Two parallel shafts lift the front and tail of a forging manipulator's peel. Rods tie them together so that they turn in step. This crank sits on a shaft and takes the end of one rod.

- Shaft seat: 200.08 mm diameter, with two keys 45 mm wide that stand 10 mm out of it. They lie opposite each other, on a line square to the crank.
- Rod pin: 60 mm, parallel to the shaft and 330 mm from its centre, in a bush of 70 mm outside diameter and 60 mm length.
- The rod's two straps leave 62 mm between them.
- The shafts swing through 71°.
- With the tilt cylinders stalled, the crank passes 61 kNm, and up to 215 kN at the pin.
- Scale, heat and shock; the crank must never work loose.
- 24 a year.

Torque at the keys decides this part. 61 kNm on a 100 mm radius is 305 kN for each of two keys. Each bears on a flank 10 mm deep and 60 mm long, so it would see about 510 MPa if the tight fit carried nothing. That calls for 42CrMo4, quenched and tempered, which yields at about 650 MPa in this thickness; annealed, it would yield at about 420. It remains the most stressed spot, reached only at stall.

The thickness is 60 mm, to fit between the straps with 1 mm of play a side. The outline is a belt round two circles, 150 mm radius at the shaft and 70 mm at the pin. This leaves 40 mm of metal outside each keyway and 35 mm round the bush.

The shape is flame-cut from plate, then bored to 200 and 70 mm and broached. The plate is preheated to about 250 °C for the cut and cools slowly after it, as this steel cracks at the edge when it is cut cold. The bore is 0.08 mm smaller than its seat, so the crank is heated and shrinks on.

The part in FreeCAD (millimetres):

```python
"""Tie crank."""

import FreeCAD as App
import Part
from FreeCAD import Vector
from math import acos, atan2, cos, degrees, hypot, radians, sin

KEYS = {60: (18, 11, 7), 105: (28, 16, 10), 110: (28, 16, 10), 200: (45, 25, 15)}  # shaft: width, height, depth in the shaft, DIN 6885
SHAFT_D = 200
CRANK_L = 330
CRANK_HUB = 150
CRANK_TIP = 70
LUG_T = 60
SMALL_BUSH = 70
KEY_PAIR = (0, 180)


def polar(radius, angle, about=(0, 0)):
    return Vector(about[0] + radius * cos(radians(angle)), about[1] + radius * sin(radians(angle)), 0)


def belt(*circles):
    """The face inside a belt round circles (x, y, radius), taken anticlockwise."""
    pairs = list(zip(circles, circles[1:] + circles[:1]))
    normals = [degrees(atan2(b[1] - a[1], b[0] - a[0]) - acos((a[2] - b[2]) / hypot(b[0] - a[0], b[1] - a[1]))) for a, b in pairs]
    edges = []
    for (a, b), before, normal in zip(pairs, normals[-1:] + normals, normals):
        edges.append(Part.Arc(*[polar(a[2], before + (normal - before) % 360 * k / 2, a) for k in range(3)]).toShape())
        edges.append(Part.LineSegment(polar(a[2], normal, a), polar(b[2], normal, b)).toShape())
    return Part.Face(Part.Wire(edges))


def plate(face, thickness):
    """Extrudes a face to both sides of its plane."""
    return face.translated(Vector(0, 0, -thickness / 2)).extrude(Vector(0, 0, thickness))


def hole(diameter, x=0, y=0):
    """A through hole along Z."""
    return Part.makeCylinder(diameter / 2, 2 * LUG_T, Vector(x, y, -LUG_T))


def keyway(bore, angles=(0,)):
    """The keyways of a hub, turned from X."""
    width, height, depth = KEYS[bore]
    slot = Part.makeBox(bore / 2 + height - depth + 0.4, width, 2 * LUG_T, Vector(0, -width / 2, -LUG_T))
    return [slot.rotated(Vector(0, 0, 0), Vector(0, 0, 1), angle) for angle in angles]


def make_tie_crank():
    crank = plate(belt((0, 0, CRANK_HUB), (0, -CRANK_L, CRANK_TIP)), LUG_T)
    crank = crank.cut(hole(SHAFT_D))
    crank = crank.cut(hole(SMALL_BUSH, 0, -CRANK_L))
    for slot in keyway(SHAFT_D, KEY_PAIR):
        crank = crank.cut(slot)
    return crank.removeSplitter()


result = make_tie_crank()
Part.show(result)
```
